Between a rudder's gear output and its stock, this piece must pass 25 N m, 50 N m at peak, while the two axes may stand 0.3 mm apart. Distances s run outward along the rudder's axis from the hull's axis: the output hub ends at s 79 with a slot 10 mm wide, 22 mm long and 6 mm deep lying along x, its mouth chamfered 0.3 mm, and the stock, 19.96 mm in diameter, begins at s 83 with a tongue 9.96 mm thick and 9 mm long lying along y. It works dry in a space 36 mm in diameter that ends at s 94, and 120 are needed a year.

Slot and tongue already stand at right angles, so an Oldham disc suits them. A tongue on its inner face slides along x, and a socket in its outer face lets the stock slide along y.

The inner tongue is 9.96 mm thick and 5.5 long, which leaves 0.5 mm at the slot's floor. Its flanks are 17.3 mm long and bear over at least 4.7 mm: the slot's chamfer takes 0.3 mm, and the disc can float 0.5 mm outward before its socket's floor meets the stock. At 25 N m the peak pressure is then 6 × 25,000 / (4.7 × 17.3²) = 107 MPa, and double that at peak torque. That calls for steel, so I use 42CrMo4, oiled because the space is dry.

The 32 mm disc leaves 5 mm of metal beyond each end of the 22 mm socket, and a 3.5 mm web between socket and tongue. The socket's 2 mm corners let a cutter in and clear the stock's round ends.

The blank is turned and the flanks are milled. Each is held to ±0.015 mm, because the fit has only 0.04 mm of play. That alone doesn't secure it: two flanks here and two on the mate, held to the same band, can take up 4 × 0.015 = 0.06 mm and bind by 0.02 mm. So both flanks get their last pass in one set-up and are gauged, here and on the mates: a tongue at most 9.97 mm thick, a slot or socket at least 9.99 mm wide, which keeps 0.02 mm of play.

The part in build123d (millimetres):

```python
"""Coupling. An Oldham disc: its tongue slides in the output hub, and the stock's in it at right angles, which takes up 0.3 of offset."""

import math
from build123d import *

def circle_of(count, radius, start=0.0):
    """Places evenly spaced on a circle."""
    turns = [math.radians(start + 360 * k / count) for k in range(count)]
    return [(radius * math.cos(t), radius * math.sin(t)) for t in turns]


TONGUE_PLAY = 0.04
EDGE = 0.5
PLATE_S = 178
STOCK_D, TONGUE_W, TONGUE_L, SOCKET_L, SOCKET_R = 20, 10, 9, 22, 2  # a tongue at each end of the stock
STOCK_S = (83, PLATE_S + TONGUE_L)
COUPLING_D, COUPLING_END_S, COUPLING_TONGUE_L = 32, 91.5, 5.5
HUB_S = (67, 79)
CENTRE = [(0, 0)]


def disc(d, z0, z1, at=CENTRE, mode=Mode.ADD):
    with Locations(*[(x, y, (z0 + z1) / 2) for x, y in at]):
        Cylinder(d / 2, abs(z1 - z0), mode=mode)


def slab(width, depth, z0, z1, at=CENTRE, mode=Mode.ADD):
    with Locations(*[(x, y, (z0 + z1) / 2) for x, y in at]):
        Box(width, depth, abs(z1 - z0), mode=mode)


def break_rims(part, size, *rims):
    """Chamfers the circular edges about z that are given as (diameter, z)."""
    circles = [e for e in part.edges().filter_by(GeomType.CIRCLE) if math.hypot(e.arc_center.X, e.arc_center.Y) < 1e-4]
    chamfer([e for e in circles if any(abs(2 * e.radius - d) < 0.15 and abs(e.arc_center.Z - z) < 1e-3 for d, z in rims)], size)


def rounded_block(width, depth, radius, z0, z1, mode=Mode.ADD, centre=(0, 0)):
    with BuildSketch(Plane.XY.offset(z0)) as outline:
        with Locations(centre):
            RectangleRounded(width, depth, radius)
    extrude(outline.sketch, z1 - z0, mode=mode)


def tongue_socket(z0, z1, across=False):
    rounded_block(*((SOCKET_L, TONGUE_W) if across else (TONGUE_W, SOCKET_L)), SOCKET_R, z0, z1, Mode.SUBTRACT)


def tongue_flats(z0, z1, across=False):
    slab(STOCK_D, STOCK_D, z0, z1, circle_of(2, (TONGUE_W - TONGUE_PLAY + STOCK_D) / 2, 90 * across), Mode.SUBTRACT)


start = HUB_S[1] - COUPLING_TONGUE_L
with BuildPart() as coupling:
    disc(STOCK_D, start, HUB_S[1])
    disc(COUPLING_D, HUB_S[1], COUPLING_END_S)
    break_rims(coupling, EDGE, (STOCK_D, start), (COUPLING_D, HUB_S[1]), (COUPLING_D, COUPLING_END_S))
    tongue_flats(start, HUB_S[1], across=True)
    tongue_socket(STOCK_S[0] - 0.5, COUPLING_END_S)
    chamfer(coupling.faces().sort_by(Axis.Z)[-1].inner_wires()[0].edges(), EDGE)

result = coupling.part
```
